On top of a box-tube arm with a 6.35 mm wall stands an air cylinder that works a parking brake. Its rod, 20 mm across, passes down through a 24 mm hole in the arm, 161 mm from the slew axis, and runs in a bush in the arm's lower wall. The cylinder's foot is 104 mm across, with four M6 screws on a 92 mm circle that reach 8 mm below it. It pulls upward with 2,900 N. The foot comes within about 4 mm of a round bearing housing, 104.8 mm in radius, which has a fillet weld at the arm, no taller than the arm's wall. Design the seat between arm and cylinder, which must hold the cylinder square to the bush. We build 300 arms a year, for indoor use.

The foot overhangs the housing's weld, so the seat must lift it clear, and the raw tube is not flat enough to square a rod to a bush below. A welded plate, machined afterwards, answers both.

It is laser-cut from 9.53 mm S355 and faced to 8.5 mm after welding. That takes out the distortion and stands the cylinder above the weld.

The plate is 84 mm square. Its corners reach out to the screws, which sit 32.5 mm from each centreline, while its flat side stays 14 mm from the housing and leaves room for both welds. A round plate reaching as far past the screws would come closer.

Each M6 screw carries 2,900 / 4 = 725 N and has 8 mm of thread in the pad. The central hole is 26 mm, a little over the arm's 24 mm, so a small error in placing the pad does not narrow the rod's way. The threads must not follow that error, since they place the cylinder over the bush and its 6.6 mm screw holes give only 0.3 mm each way. So the four M6 holes are left out of the laser cutting, and are drilled and tapped after welding, measured from the bush, through the pad and on through the arm's upper wall.

CAD program (CadQuery, mm):

```python
"""Cylinder pad. Faced after welding, square to the rod's bush.

The origin is on the rod's axis, 161 mm from the slew axis, on top of the arm; z points up.
"""

import cadquery as cq

CYLINDER = dict(d=110, h=52, bore=80, circle=92, seat=42, rod=20, out=6, port_z=36)
CYLINDER_PAD = dict(side=84, blank=9.53, t=8.5, hole=26)  # lifts the cylinder over the bearing housing's fillet weld

p = CYLINDER_PAD
pad = (
    cq.Workplane("XY")
    .rect(p["side"], p["side"])
    .extrude(p["t"])
    .edges("|Z")
    .fillet(6)
    .faces(">Z")
    .workplane(origin=(0, 0, p["t"]))
    .hole(p["hole"])
    .faces(">Z")
    .workplane(origin=(0, 0, p["t"]))
    .polarArray(CYLINDER["circle"] / 2, 45, 360, 4)
    .hole(6)
)

result = pad
```
